Design the floor of a hanging inspection robot's body, ten a year. It ties the two end panels together at the bottom and holds a telemetry radio that must look straight down. The panels' inner faces are 297 mm apart. Their M3 screws enter 26 mm either side of the centreline, 9.5 mm above the underside. The side walls are 115.4 mm apart inside. At each corner a wall flange with its nuts reaches in to 40 mm from the centreline and takes up the last 4 mm before the panel. Stiffeners 3 mm thick on the walls' inner faces start 12 mm above the underside. Against the front panel's inner face sits a camera 76 mm wide, whose lower face is 16 mm above the underside.

The radio is 32 mm square, with a 24 mm square aerial that ends flush with the underside, 100 mm ahead of mid-length. Water that gets into the body must drain, and every gram hangs from the line.

Little load reaches this part, so light weight and drainage shape it. It is a pan of 1.52 mm 5052 sheet, laser-cut and folded.

A 15 mm lip at each end carries two clinch nuts for the panel's screws. The lips are 76 mm wide, which leaves 2 mm to each wall flange. At 16 mm the front lip's edge would meet the camera's lower face with no gap, and a lip or camera slightly out of size could keep the floor from seating. 15 mm leaves 1 mm, and still 5.5 mm from the nuts' centres to the edge. An 11 mm rim along each side stiffens the sheet. The rims are 284 mm long and stop short of the same flanges. At 114.4 mm wide, the pan fits between the walls with 0.5 mm a side.

Two windows, 118 × 80 and 68 × 80 mm, let water out. They also save 14,800 mm² × 1.52 mm × 2.68 g/cm³ = 60 g. A 25 mm square window clears the aerial by 0.5 mm all round, and the sheet left around it gives the radio a face to be glued to.

The part in CadQuery (millimetres):

```python
"""Floor."""

import cadquery as cq

THIN = 1.52
THICK = 4.76
CLINCH_HOLE = {2.5: 4.2, 3: 4.2, 4: 5.4}
BOX_X = 150
END_X = BOX_X - THIN
LIP_Y, LIP_NUT_Y = 38, 26  # end lips: half their width, and their nuts' distance from the centreline
LIP = 15  # its edge stays 1 mm below the camera
LIP_NUT = 9.5
AERIAL_X = 100
AERIAL_WINDOW = 24
FLOOR_Y, FLOOR_RIM, FLOOR_WINDOWS, FLOOR_WINDOW_WIDE = 57.2, 11, ((-126, -8), (8, 76)), 80
CASE_X = 142


def window(x, size, radius):
    return cq.Workplane("XY").box(*size, 2 * THICK).edges("|Z").fillet(radius).translate((x, 0, 0))


def channel(plane, half, high, length, t):
    """A sheet with a square flange up each side, by its profile on `plane`."""
    return (
        cq.Workplane(plane)
        .moveTo(-half, high)
        .lineTo(-half, 2 * t)
        .tangentArcPoint((2 * t, -2 * t))
        .lineTo(half - 2 * t, 0)
        .tangentArcPoint((2 * t, 2 * t))
        .lineTo(half, high)
        .lineTo(half - t, high)
        .lineTo(half - t, 2 * t)
        .tangentArcPoint((-t, -t))
        .lineTo(2 * t - half, t)
        .tangentArcPoint((-t, t))
        .lineTo(t - half, high)
        .close()
        .extrude(length / 2, both=True)
    )


def pan(half, rim):
    """A tray that spans the box: a rim along each side, and a lip with two nuts at each end."""
    sides = channel("YZ", half, rim, 2 * CASE_X, THIN)
    ends = channel("XZ", END_X, LIP, 2 * LIP_Y, THIN)
    nuts = (
        cq.Workplane("YZ")
        .pushPoints([(y, LIP_NUT) for y in (-LIP_NUT_Y, LIP_NUT_Y)])
        .circle(CLINCH_HOLE[3] / 2)
        .extrude(BOX_X, both=True)
    )
    return sides.union(ends).cut(nuts)


part = pan(FLOOR_Y, FLOOR_RIM)
for first, last in FLOOR_WINDOWS:
    part = part.cut(window((first + last) / 2, (last - first, FLOOR_WINDOW_WIDE), 8))
part = part.cut(window(AERIAL_X, (AERIAL_WINDOW + 1,) * 2, 2))

result = part
```
